Design the arm that turns a waist drive's torque into push and pull on a rod.

- Datum: the drive's flange face, on its axis.
- Flange: 12 mm pilot, 2 mm high; six M3 threads and four 2.5 mm dowels on a 20 mm circle.
- Rod ball: 44 mm from the axis, its centre 11.1 mm above the flange. It is 12 mm wide, with a 5 mm bore parallel to the drive's axis.
- The rod is 9 mm thick from 19.5 mm beyond the ball. It leans toward the flange's plane by 9.1 mm in 99 mm with the waist upright, and by up to 28.6 mm at full pitch and roll (18 and 28 degrees).
- Torque: 24 N m either way. The rod's force reaches 1,090 N at the ends of travel.
- Annual quantity: 1,000.

A ball on a single-sided pin would bend the pin, so I hold it in a fork. The inner arm is 5 mm thick, the outer cheek 3.3 mm, and the slot between them 12.2 mm. The pin's bores step from 5 to 4.5 mm, so it presses in from outside.

The outer cheek stands on a bridge between 13 and 23 mm from the axis. That is just outside the flange screws' wells, so a key still reaches every screw.

The leaning rod shapes the flanks. Beside the ball the 9 mm rod would have 1.6 mm over the arm, but 19.5 mm along it has leaned in 1.8 mm with the waist upright, and up to 5.6 mm at the ends of travel. Hollow flanks bring the arm down to a 12 mm neck, out of its way.

At the ends of travel 944 N of the rod's force runs along the arm, 8.6 mm above the plate's middle. The rod's lean also sends up to 1,090 × 28.6 / 99 = 315 N across the plate, 31 mm out from the bridge's inner edge. Just inside the bridge the two bend the plate to (944 × 8.6 + 315 × 31) / (20 × 5² / 6) = 215 MPa, and the turning force adds about 50. So I mill it from 7075-T6, which yields at about 500 MPa. But 265 MPa is more than the 160 MPa or so that it bears for 500 million cycles; fatigue is to be tested.

CAD program (OpenSCAD, mm):

```openscad
// Waist crank. Its hollow flanks clear the leaning rod. The fork's outer cheek stands on a bridge beside the flange screws.

$fn = 96;
eps = 0.01;

CLEARANCE = 3.4;
COUNTERBORE = 6.2;
LEAD_IN = 0.4;
FLANGE_ANGLES = [30, 90, 150, 210, 270, 330];

FLANGE_R = 10;
GRIP = 3;  // of a link under the flange screws
PILOT = 12;
DOWEL = 2.5;
DOWEL_ANGLES = [60, 120, 240, 300];

CRANK_T = 5;
WAIST_CRANK = 44;
PIN_D = 5;
PIN_TIP = 4.5;
PIN_NEAR = 3.3;
PIN_THROUGH = 15.5 + CRANK_T;
WAIST_EYE_R = 5.5;
CRANK_BRIDGE = [13, 23];  // each ball sits in a fork, in double shear
SLOT_R = 2.2;

function polar(r, angle) = r * [cos(angle), sin(angle)];

// The direction from the centres to the line that touches circles a and b.
function out(a, b) =
    atan2(b[1] - a[1], b[0] - a[0])
    - acos((a[2] - b[2]) / norm([b[0] - a[0], b[1] - a[1]]));

// The outline of a band drawn anticlockwise round circles [x, y, r]; a negative r is a hollow.
function belt(circles) = let (n = len(circles)) [
    for (i = [0 : n - 1])
        let (
            c = circles[i],
            start = out(circles[(i + n - 1) % n], c),
            end = out(c, circles[(i + 1) % n]),
            turn = ((end - start) % 360 + 360) % 360,
            sweep = c[2] < 0 ? turn - 360 : turn,
            steps = ceil(abs(sweep) * $fn / 360)
        )
        for (k = [0 : steps])
            [c[0], c[1]] + polar(c[2], start + sweep * k / steps)
];

module circle_of(r, angles) {
    for (a = angles)
        translate(polar(r, a)) children();
}

module drilled(d, depth) {
    translate([0, 0, -depth - eps])
        cylinder(d = d, h = depth + 2 * eps);
}

// A fitted bore with its lead-in.
module seat(d, depth) {
    drilled(d, depth);
    translate([0, 0, -LEAD_IN])
        cylinder(r1 = d / 2, r2 = d / 2 + LEAD_IN + eps, h = LEAD_IN + eps);
}

// The pilot bore, dowel holes and screw holes for a drive's flange.
module flange_mount() {
    mirror([0, 0, 1]) seat(PILOT, CRANK_T);
    circle_of(FLANGE_R, DOWEL_ANGLES)
        translate([0, 0, CRANK_T]) drilled(DOWEL, CRANK_T);
    circle_of(FLANGE_R, FLANGE_ANGLES) {
        translate([0, 0, GRIP]) drilled(CLEARANCE, GRIP);
        translate([0, 0, GRIP])
            cylinder(d = COUNTERBORE, h = CRANK_T - GRIP + eps);
    }
}

module pin_bores() {
    seat(PIN_D, PIN_NEAR);
    drilled(PIN_TIP, PIN_THROUGH);
}

module arm() {
    r = WAIST_EYE_R;
    linear_extrude(CRANK_T)
        polygon(belt([
            [0, 0, 15],
            [28, -30 - r - 0.5, -30],
            [WAIST_CRANK, 0, r],
            [28, 30 + r + 0.5, -30]
        ]));
}

// The gap of the fork, seen from the side, with rounded corners at the bridge.
module fork_gap() {
    x = CRANK_BRIDGE[1] + SLOT_R;
    top = PIN_THROUGH - PIN_NEAR;
    hull()
        for (z = [CRANK_T + SLOT_R, top - SLOT_R])
            translate([x, z]) circle(SLOT_R);
    translate([x, CRANK_T - 1])
        square([WAIST_CRANK, top - CRANK_T + 1]);
}

// The bridge and the outer cheek.
module cheek() {
    r = WAIST_EYE_R;
    difference() {
        translate([0, 0, CRANK_T - eps])
            linear_extrude(PIN_THROUGH - CRANK_T + eps)
                hull() {
                    for (y = [2 - r, r - 2])
                        translate([CRANK_BRIDGE[0] + 2, y]) circle(2);
                    translate([WAIST_CRANK, 0]) circle(r);
                }
        rotate([90, 0, 0])
            linear_extrude(2 * r + 2, center = true)
                fork_gap();
    }
}

difference() {
    union() {
        arm();
        cheek();
    }
    flange_mount();
    translate([WAIST_CRANK, 0, PIN_THROUGH]) pin_bores();
}
```
